Two upright plates anchor the lift cylinder of a demolition robot to its turret, one on each side of the cylinder's 82 mm wide eye. We build 60 a year.

With x forward of the slewing axis and z above the floor:
- pin axis at x = -960, z = 1,330, in a boss 120 mm across that passes through the plate;
- deck surface at z = 1,040;
- a cross wall behind, its face at x = -1,075, up to z = 1,390;
- a cross rib ahead, its face at x = -560, up to z = 1,230.

The cylinder pulls forward and 14° to 23° upward, with 353 kN at rated pressure and 477 kN at peak. Its barrel is 219 mm across, so it is wider than the gap between the plates, and it begins 85 mm from the pin.

The pull acts 290 mm above the deck, so the plate needs a long foot and solid ends. I run it from the cross wall to the cross rib, 515 mm, and weld it to both and to the deck. The rib then takes the toe's push, which the deck alone would have to bear in bending.

The barrel decides the upper outline. Round the pin the plate ends at a radius of 80 mm, 5 mm short of the barrel, and ahead of that it drops to z = 1,230, so the barrel passes over it.

The neck at that height is the weak section. Each plate takes 176 kN, 171 of it level, 100 mm above a 200 mm neck: 17.1 kN m / 133 cm³ = 128 MPa, and a third more at peak. So 20 mm S355 is enough, even before the rear wall's weld helps. It is cut flat, with a 120.2 mm hole for the boss, and both sides use the same plate.

CAD program (OpenSCAD, mm):

```openscad
// Lift lug, drawn lying flat: X is forward of the slewing axis, Y is the height above the floor, and the thickness runs along Z.

$fn = 96;

WELD_GAP = 0.2;  // a boss in its cut hole
RAM_BOSS = 120;
DECK_Z = 1010;
DECK_T = 30;
FLOOR = DECK_Z + DECK_T;
LUG_T = 20;
HOOD_X0 = -1085;
LIFT_BASE = [-960, 1330];
WEB_REAR = HOOD_X0 + 10;
LIFT_RIB_X = -560;  // the cross rib takes the push of the lugs' toes
LIFT_RIB_TOP = 1230;
LOBE_R = 80;
NECK_X = LIFT_BASE[0] + 85;
NECK_R = 20;
eps = 1;

module lift_lug() {
    // the inner corner between the toe and the lobe is rounded
    offset(r = -NECK_R) offset(delta = NECK_R) {
        translate([WEB_REAR, FLOOR])
            square([LIFT_RIB_X - WEB_REAR, LIFT_RIB_TOP - FLOOR]);
        hull() {
            translate(LIFT_BASE) circle(LOBE_R);
            polygon([
                [WEB_REAR, FLOOR],
                [NECK_X, FLOOR],
                [NECK_X, LIFT_RIB_TOP],
                [WEB_REAR, LIFT_BASE[1] + 50]
            ]);
        }
    }
}

difference() {
    linear_extrude(LUG_T) lift_lug();
    translate([LIFT_BASE[0], LIFT_BASE[1], -eps])
        cylinder(d = RAM_BOSS + WELD_GAP, h = LUG_T + 2 * eps);
}
```
